Body of a 12 kg six-wheeled sewer crawler, 300 a year, used under 10 m of water and hauled by its cable with 3 kN; its grip comes from weight. From the middle of the centre axle (x right, y forward, z up), each side has axles at y = 0 and ±96 in 24 x 6 mm bearings ending at x = ±26, 8 mm idler pins at y = ±48 and a row of 50 mm gears under covers at x = ±34; further covers close it at z = -31 and 38. Inside lie two 26 x 86 mm motors, end to end at z = 0 and x = ±4, on brackets bolted up against z = -15, and two boards 47 mm wide; a 37 x 119 mm lift housing stands at z = 17 under a folding arm 44 mm wide, and an 18 mm cable socket with four M3 screws on a 29 mm square enters the rear at z = 6.

Weight is wanted, so I choose brass. The envelope of 68 x 254 x 69 mm would be a 10 kg block, of which about 2.9 kg remains, so it is sand cast and then milled all over.

The motors share a bay 36 mm wide. Below z = -15 it widens to 48 mm, which leaves ledges for the brackets and the lower board. The gear cases are rows of joined circles, 25.7 mm in radius, so the gears have 0.7 mm of room. All bearing seats and idler pin holes of a side are bored in one set-up, because together they set the gear centres.

The arm folds into a well 49 mm wide. Its floor is a 3 mm deck, through which the lift is screwed from inside. The wall is down to 1.5 mm between well and gear case, and to 1.4 mm behind the end axles' bearings, so the casting needs stock there and careful milling. The end walls are 8 mm thick, and the rear one holds the threads for the cable socket.

The part in CadQuery (millimetres):

```python
"""Hull."""

from math import radians, tan
import cadquery as cq

SLIP = 0.05
END_FLOAT = 0.1
PITCH = {1.6: 0.35, 2: 0.4, 2.5: 0.45, 3: 0.5, 4: 0.7, 5: 0.8}
CLEARANCE = {1.6: 1.8, 2: 2.2, 2.5: 2.7, 3: 3.2, 4: 5, 5: 5.5}
SINK = 2.24  # ISO 10642 head, in thread diameters
LEAD_IN, LEAD_IN_ANGLE = 0.6, 30  # a side, at the mouth of a bore that an O-ring is pushed into
DOWEL_D, DOWEL_SEAT = 2, 3.5
AXLE_PITCH = 96
HULL_X, HULL_Y, HULL_LOW, HULL_TOP = 34, 127, -31, 38
DECK, DECK_X, DECK_REAR = 17, 24.5, -40
DECK_NOTCH_X, DECK_NOTCH_L, DECK_NOTCH = 8, 6, 2.5  # under the folded head's gland
BAY_X, BAY_Y, BAY_R, BAY_ROOF, LEDGE, SUMP_X = 18, 119, 8.5, 14, -15, 24  # motor bay and the sump below it
SHELF, SHELF_FRONT = 16, -60  # the control board's bay
GEAR_FLOOR, GEAR_ROOM = 26, 25.7
TOP_FRONT = -54
VALVE_Z = -21
GEAR_YS = [k * AXLE_PITCH / 2 for k in range(-2, 3)]
AXLE_YS, IDLER_YS = GEAR_YS[::2], GEAR_YS[1::2]
SIDE_SCREWS = [(y + AXLE_PITCH / 4, s * 26.4) for y in GEAR_YS[:4] for s in (1, -1)] + [(e * 121, s * 25) for e in (1, -1) for s in (1, -1)]
BOTTOM_SCREWS = [(s * 29.7, y) for s in (1, -1) for y in (-112, -64, -16, 16, 64, 112)]
TOP_SCREW_X = 28.5
TOP_SCREWS = [(s * TOP_SCREW_X, y) for s in (1, -1) for y in (-116, -89, -62)]
RAIL_SCREWS = (-76, 0, 76)
GUARD_SCREWS = [(s * 15.5, -44.5) for s in (1, -1)]
BOARD_X, BOARD_SCREW_X = 23.5, 21
CONTROL_Y = -89.5
CONTROL_SCREW_Y = 22.5
DRIVE_Y = -76.5
DRIVE_SCREW_Y = 34.5
BOARD_PAD, BOARD_RELIEF, BOARD_RELIEF_R = 2.5, 1, 5.2
AXLE_BEARING_D = 24
AXLE_BEARING_W = 6
IDLER_PIN_D = 8
IDLER_PIN_AT = 21.5
MOTOR_Y = 25
BRACKET_SCREW_YS = (-9, 1)
KEEPER_Y = -8.3
KEEPER_W = 10
KEEPER_T = 3
KEEPER_REACH = 3.7
HOUSING_SCREWS = [(-11, -34.5), (11, -34.5), (5.8, 35), (5.8, 60), (-11, 75), (2, 75)]
CARRIER_SCREWS = [(5.4, -17.5), (5.4, -5.5)]
HOUSING_DOWELS, CARRIER_DOWELS = [(0, -34.5), (-4.5, 75)], [(5.4, -11.5), (-10.5, -4.5)]
DECK_HOLES = [(11, -28.5), (-10, 68.5)]
WIRE_WAY = 5
SOCKET_Z = 6
FLANGE_PITCH = 29
SOCKET_SPIGOT = 18


def top(z):
    """A face that looks up."""
    return cq.Workplane("XY", origin=(0, 0, z))


def underside(z):
    """A face that looks down: its x runs along -X, its y along Y."""
    return cq.Workplane(cq.Plane(origin=(0, 0, z), xDir=(-1, 0, 0), normal=(0, 0, -1)))


def side(s, x):
    """A face on the right (1) or left (-1): z runs outward."""
    return cq.Workplane(cq.Plane(origin=(s * x, 0, 0), xDir=(0, s, 0), normal=(s, 0, 0)))


def drilled(part, face, points, d, depth):
    return part.copyWorkplane(face).pushPoints(points).hole(d, depth)


def tapped(part, face, points, d, depth):
    """A blind thread, with the tap drill two pitches deeper."""
    return part.copyWorkplane(face).pushPoints(points).cboreHole(d - PITCH[d], d, depth, depth + 2 * PITCH[d])


def countersunk(part, face, points, d, depth):
    return part.copyWorkplane(face).pushPoints(points).cskHole(CLEARANCE[d], SINK * d, 90, depth)


def flared(part, face, points, d, widening, depth):
    """A conical mouth on a bore, wider by so much a side."""
    cone = cq.Solid.makeCone(d / 2 + widening, d / 2, depth, cq.Vector(0, 0, 0), cq.Vector(0, 0, -1))
    return part.copyWorkplane(face).pushPoints(points).cutEach(lambda loc: cone.moved(loc), True)


def rounded(x0, x1, y0, y1, r, z0, z1):
    return (
        cq.Workplane("XY", origin=((x0 + x1) / 2, (y0 + y1) / 2, z0))
        .rect(x1 - x0, y1 - y0)
        .extrude(z1 - z0)
        .edges("|Z")
        .fillet(r)
    )


SOCKET = cq.Workplane("XZ", origin=(0, -HULL_Y, SOCKET_Z))
FLANGE_SCREWS = [(a * FLANGE_PITCH / 2, b * FLANGE_PITCH / 2) for a in (1, -1) for b in (1, -1)]
RAIL_HOLES = [(s * TOP_SCREW_X, (TOP_FRONT + HULL_Y) / 2 + y) for s in (1, -1) for y in RAIL_SCREWS]
KEEPERS = [(s * TOP_SCREW_X, KEEPER_Y) for s in (1, -1)]
CONTROL_HOLES = [(a * BOARD_SCREW_X, CONTROL_Y + b * CONTROL_SCREW_Y) for a in (1, -1) for b in (1, -1)]
DRIVE_HOLES = [(a * BOARD_SCREW_X, DRIVE_Y + b * DRIVE_SCREW_Y) for a in (1, -1) for b in (1, -1)]
BRACKET_SCREWS = [(a * BOARD_SCREW_X, s * (MOTOR_Y + y)) for s in (1, -1) for a in (1, -1) for y in BRACKET_SCREW_YS]
BRACKET_DOWELS = [(a * BOARD_SCREW_X, s * (MOTOR_Y + sum(BRACKET_SCREW_YS) / 2)) for s in (1, -1) for a in (1, -1)]


def gear_lobes(r, waist):
    lobes = cq.Workplane("YZ")
    for y in GEAR_YS:
        lobes = lobes.union(cq.Workplane("YZ", origin=(GEAR_FLOOR, y, 0)).circle(r).extrude(HULL_X - GEAR_FLOOR))
    return lobes.edges("|X").edges(">Z or <Z").fillet(waist)


hull = top(HULL_LOW).box(2 * HULL_X, 2 * HULL_Y, HULL_TOP - HULL_LOW, centered=(True, True, False))

# the well that the lift folds into
hull = hull.cut(rounded(-DECK_X, DECK_X, DECK_REAR, HULL_Y + 10, 5.5, DECK, HULL_TOP))
hull = hull.cut(rounded(-DECK_NOTCH_X, DECK_NOTCH_X, HULL_Y - DECK_NOTCH_L, HULL_Y + 10, 5.5, DECK - DECK_NOTCH, DECK))

# seats of the link keepers, under the rails
keeper_seat = rounded(
    TOP_SCREW_X - 10,
    TOP_SCREW_X + KEEPER_REACH + END_FLOAT,
    KEEPER_Y - KEEPER_W / 2 - END_FLOAT,
    KEEPER_Y + KEEPER_W / 2 + END_FLOAT,
    3.2,
    HULL_TOP - KEEPER_T,
    HULL_TOP,
)
hull = hull.cut(keeper_seat).cut(keeper_seat.mirror("YZ"))
hull = tapped(hull, top(HULL_TOP - KEEPER_T), KEEPERS, 2.5, 6)

# sump, motor bay and board bay
hull = hull.cut(rounded(-SUMP_X, SUMP_X, -BAY_Y, BAY_Y, 6, HULL_LOW, LEDGE))
hull = hull.cut(rounded(-BAY_X, BAY_X, -BAY_Y, BAY_Y, BAY_R, LEDGE, BAY_ROOF))
hull = hull.cut(rounded(-SUMP_X, SUMP_X, -BAY_Y, SHELF_FRONT, 6, SHELF, HULL_TOP))
hull = hull.cut(rounded(-BAY_X, BAY_X, -BAY_Y, SHELF_FRONT, BAY_R, BAY_ROOF, SHELF))

# each board lies on four corner pads only
for y, screw_y, z in ((CONTROL_Y, CONTROL_SCREW_Y, SHELF - BOARD_RELIEF), (DRIVE_Y, DRIVE_SCREW_Y, LEDGE)):
    reach = screw_y - BOARD_PAD
    hull = hull.cut(rounded(-BOARD_X, BOARD_X, y - reach, y + reach, BOARD_RELIEF_R, z, z + BOARD_RELIEF))

# gear cases
gear_case = gear_lobes(GEAR_ROOM, 3)
hull = hull.cut(gear_case).cut(gear_case.mirror("YZ"))
axles = [(y, 0) for y in AXLE_YS]
for s in (1, -1):
    floor = side(s, GEAR_FLOOR)
    hull = drilled(hull, floor, axles, AXLE_BEARING_D, AXLE_BEARING_W)
    hull = flared(hull, floor, axles, AXLE_BEARING_D, 0.4, 0.4)
    hull = drilled(hull, floor, axles, 19, AXLE_BEARING_W + 0.6)
    hull = drilled(hull, floor, axles[1:2], 19, GEAR_FLOOR - BAY_X)
    hull = drilled(hull, floor, [(y, 0) for y in IDLER_YS], IDLER_PIN_D, GEAR_FLOOR - IDLER_PIN_AT)
    hull = tapped(hull, side(s, HULL_X), SIDE_SCREWS, 3, 6)

hull = drilled(hull, SOCKET, [(0, 0)], SOCKET_SPIGOT, HULL_Y - BAY_Y)
hull = flared(hull, SOCKET, [(0, 0)], SOCKET_SPIGOT, LEAD_IN, LEAD_IN / tan(radians(LEAD_IN_ANGLE)))
hull = drilled(hull, SOCKET, [(0, VALVE_Z - SOCKET_Z)], 3, HULL_Y - BAY_Y)
hull = tapped(hull, SOCKET, FLANGE_SCREWS, 3, 5.3)
hull = tapped(hull, underside(HULL_LOW), BOTTOM_SCREWS, 3, 6)
hull = tapped(hull, top(HULL_TOP), TOP_SCREWS + RAIL_HOLES, 2.5, 5)
hull = tapped(hull, top(HULL_TOP), GUARD_SCREWS, 3, 6)
hull = tapped(hull, top(SHELF), CONTROL_HOLES, 2.5, 6)
hull = tapped(hull, underside(LEDGE), DRIVE_HOLES + BRACKET_SCREWS, 2.5, 6)
hull = countersunk(hull, underside(BAY_ROOF), [(-x, y) for x, y in HOUSING_SCREWS + CARRIER_SCREWS], 2.5, DECK - BAY_ROOF)
hull = drilled(hull, top(DECK), DECK_HOLES, WIRE_WAY, DECK - BAY_ROOF)
hull = drilled(hull, top(DECK), HOUSING_DOWELS + CARRIER_DOWELS, DOWEL_D, DECK - BAY_ROOF)
hull = drilled(hull, underside(LEDGE), BRACKET_DOWELS, DOWEL_D + SLIP, DOWEL_SEAT)

result = hull
```
